This is the middle member of a three-part telescopic column that lifts a robot arm. Heights are from its own foot, with the column down.

- It slides in a tube of 140 mm square inside and guides one of 114 mm square outside. Each gap needs at least 3.5 mm for guides.
- Guides sit on all four faces, outside at the foot and inside at the top, centred 16 mm from the ends. Each needs two 7 mm peg holes 16 mm apart and two M12 x 1 adjusters 76 mm apart.
- The outer tube's guides bear at 509 mm, the inner tube's lower guides at 58 mm. The latter's adjusters must be reachable with a 5 mm key.
- Each stage travels 300 mm; guides must stay 150 mm apart.
- An 18 mm plug closes the foot, with two M5 threads per face, 44 mm apart at mid-thickness.
- Nothing may rise above 570 mm.
- Bending 273 N m at rest, 630 N m at the peak; keep it light. 100 a year.

Extruded square tube, 132 mm outside with a 5 mm wall, leaves 4 mm on both sides for the guides. Peak bending gives 630,000 / 100,600 mm³ = 6.3 MPa in the plain wall, so strength doesn't call for steel. In 6063 the tube weighs about 3.6 kg; steel would be over 10 kg.

It's sawn to 538 mm. With the inner tube raised 300 mm, its lower guides are at 358 mm and this tube's upper ones at 522 mm, so 164 mm remains between them.

All other work is holes, drilled and tapped in a jig. The 5 mm wall gives the M12 x 1 adjusters five turns of thread. The plug's M5 screws are countersunk and lie 0.2 mm under the surface, clear of the guides that cover them. Two 7 mm holes in each face at 58 mm let a key reach the inner tube's adjusters. As the guides take up tolerance, the faces stay as extruded.

CAD program (build123d, mm):

```python
"""Middle tube."""

from build123d import *

COLUMN, COLUMN_WALL, COLUMN_R = (150, 132, 114), 5, 8  # outer, middle, inner tube
COLUMN_Z = ((160, 725), (200, 738), (242, 780))  # foot and top of each tube, fully down
PLUG_T = (30, 18, 20)
PLUG_SCREW = 22
PAD_PEGS = 16
PAD_Z = 16
PEG_D = 7
GIB_SCREW, GIB_SCREWS, KEY_HOLE = (12, 1, 5), 76, 7  # thread, pitch, length; how far apart; way for their key
CLEAR = {2: 2.4, 3: 3.4, 4: 4.5, 5: 5.5, 6: 6.6, 8: 9, 10: 11}
SUNK_HEAD, SINK = {3: 6.72, 4: 8.96, 5: 11.2, 6: 13.44}, 0.2  # ISO 10642: head; how far it lies under the surface
DOWN = (Align.CENTER, Align.CENTER, Align.MAX)
CUT = Mode.SUBTRACT


def outline(*points):
    """A half section (radius, z) to revolve. A third number breaks that corner by so much."""
    corners = []
    for k, p in enumerate(points):
        here = Vector(p[0], 0, p[1])
        beside = [Vector(q[0], 0, q[1]) for q in (points[k - 1], points[(k + 1) % len(points)])]
        corners += [here + (q - here).normalized() * p[2] for q in beside] if len(p) > 2 else [here]
    return Face(Wire.make_polygon(corners))


def bored(d, depth):
    Cylinder(d / 2, depth, align=DOWN, mode=CUT)


def countersunk(d, depth):
    head, hole = SUNK_HEAD[d] / 2, CLEAR[d] / 2
    add(Solid.revolve(outline((0, 0.5), (head + 0.5, 0.5), (hole, hole - head), (hole, -depth), (0, -depth)), 360, Axis.Z), mode=CUT)


def facing(point, normal, x_dir=None):
    return Plane(point, x_dir=x_dir, z_dir=normal).location


def column_faces(width, z):
    """The middle of each of a tube's four faces; x runs along the face, z outward."""
    return [Rot(0, 0, 90 * k) * facing((width / 2, 0, z), (1, 0, 0), (0, 1, 0)) for k in range(4)]


def plug_screws(width, z):
    return [face * Pos(x, 0) for face in column_faces(width, z) for x in (-PLUG_SCREW, PLUG_SCREW)]


def gib_screws(width, z):
    return [face * Pos(side * GIB_SCREWS / 2, 0) for face in column_faces(width, z) for side in (-1, 1)]


k = 1

width, length = COLUMN[k], COLUMN_Z[k][1] - COLUMN_Z[k][0]
with BuildPart() as p:
    with BuildSketch():
        RectangleRounded(width, width, COLUMN_R)
        RectangleRounded(width - 2 * COLUMN_WALL, width - 2 * COLUMN_WALL, COLUMN_R - COLUMN_WALL, mode=CUT)
    extrude(amount=length)
    for z in [PLUG_T[k] / 2] + [length - PLUG_T[k] / 2] * (k == 2):
        with Locations(*plug_screws(width - 2 * SINK, z)):
            countersunk(5, COLUMN_WALL)
    for z in [PAD_Z] * (k > 0) + [length - PAD_Z] * (k < 2):
        with Locations(*column_faces(width, z)):
            with GridLocations(PAD_PEGS, 0, 2, 1):
                bored(PEG_D, COLUMN_WALL)
        with Locations(*gib_screws(width, z)):
            bored(GIB_SCREW[0], COLUMN_WALL)
    for foot, _ in COLUMN_Z[k + 1:]:
        with Locations(*gib_screws(width, foot + PAD_Z - COLUMN_Z[k][0])):
            bored(KEY_HOLE, COLUMN_WALL)

result = p.part
```
